A floor jack's handle stands in a socket, and twisting it must turn a gear below the socket by 257 degrees. Heights are along the socket's axis from the yoke's pivot axis. The socket is 22.5 mm wide with a 118 degree drilled floor that starts at 36 mm; a 12 mm reamed hole runs on from it to a flat underside at 17 mm. The gear is 3 mm thick, centred at height 0, with a 10.2 mm hole that has flats 7.5 mm apart. The handle's end, 22 mm across with a slot 6.5 mm wide and 8.5 mm deep, should rest at 38 mm. It is lifted out and dropped in daily, often with grit. Yearly need: 20,000.

The handle has to drop in and drive at once, so the shaft's top is a flat tang, 6 mm thick and 8 mm high, loose in the slot. Beside it the 18 mm head forms shoulders at 38 mm that carry the handle. The head's underside is a cone that sits on the drilled floor, so that floor needs no further machining.

An 11.9 mm stem turns in the reamed hole, and a circlip under the socket keeps it from lifting out with the handle. Below, flats 7.3 mm apart drive the gear, and an M6 stud takes its nut. The seat is 0.2 mm shorter than the gear is thick, so the nut clamps the gear and not the shaft.

It is turned from C45 bar, with the tang and the flats milled. C45 is harder than mild steel, which suits a tang that meets grit daily. It is zinc plated.

The model, in CadQuery:

```python
"""Release shaft; z runs down the socket's axis from the yoke's pivot axis, so the brief's heights are -z."""

from math import radians, tan
import cadquery as cq

SIDES = (-1, 1)  # near, far
PLAY = 0.1  # off the diameter of a pin that turns
CIRCLIPS = {12: (11.5, 1, 3.3, 1.8, 1.7, 3.3), 20: (19, 1.2, 4, 2.6, 2, 3.6)}
STEM_D = 10
GEAR_T = 3
GEAR_FLATS = 7.5
GEAR_STUD = 10.5
SOCKET_BASE = 17
SOCKET_TOP = 121
SOCKET_BORE = 22.5
SOCKET_FLOOR = 36
RELEASE_SHAFT_D = 12
TANG_T = 6
TANG_H = 8


def cone(d, small=0):
    """Depth of a drill's 118 degree point between two diameters."""
    return (d - small) / 2 / tan(radians(59))


def stepped(start, *steps):
    """Revolves steps (diameter, up to z), or cones (diameter, up to z, diameter there), about z."""
    points = [(0, start)]
    for d, z, *end in steps:
        points += [(d / 2, points[-1][1]), ((end[0] if end else d) / 2, z)]
    points.append((0, points[-1][1]))
    return cq.Workplane("XZ").polyline(list(dict.fromkeys(points))).close().revolve(360, (0, 0), (0, 1))


def clip_end(d, z, play=PLAY):
    """Steps of a pin's end that takes a DIN 471 circlip at z."""
    groove, t, *_ = CIRCLIPS[d]
    return (d - play, z), (groove, z + t + 0.1), (d - play, z + 2.5), (d - play, z + 3, d - 1)


def thread_end(d, pitch, z0, z1):
    """Steps of a threaded end with its relief and chamfer."""
    return (d - 1.5 * pitch, z0 + 2 * pitch), (d, z1 - 0.75 * pitch), (d, z1, d - 1.5 * pitch)


def gear_end(z):
    """Steps of a shaft's end with the gear's seat from z, and an M6 stud."""
    return (STEM_D - 0.05, z + GEAR_T - 0.2), *thread_end(6, 1, z + GEAR_T - 0.2, z + GEAR_T + GEAR_STUD)


def flats(across, z0, z1):
    """Two flats that face along y."""
    return (
        cq.Workplane("XY", origin=(0, 0, (z0 + z1) / 2))
        .pushPoints([(0, s * (across / 2 + 10)) for s in SIDES])
        .box(40, 20, abs(z1 - z0))
    )


SHAFT_HEAD = 2  # the handle stands on it, this far above the socket's floor

head, rod = SOCKET_BORE - 4.5, RELEASE_SHAFT_D - PLAY
foot = cone(SOCKET_BORE, head) - SOCKET_FLOOR
shaft = (
    stepped(
        -SOCKET_FLOOR - SHAFT_HEAD - TANG_H,
        (head, foot),
        (head, foot + cone(head, rod), rod),
        *clip_end(RELEASE_SHAFT_D, 0.5 - SOCKET_BASE)[:2],
        (rod, -GEAR_T / 2),
        *gear_end(-GEAR_T / 2),
    )
    .cut(flats(GEAR_FLATS - 2 * PLAY, -GEAR_T / 2, GEAR_T / 2))
    .cut(flats(TANG_T, -SOCKET_FLOOR - SHAFT_HEAD, -SOCKET_TOP))
)

result = shaft
```
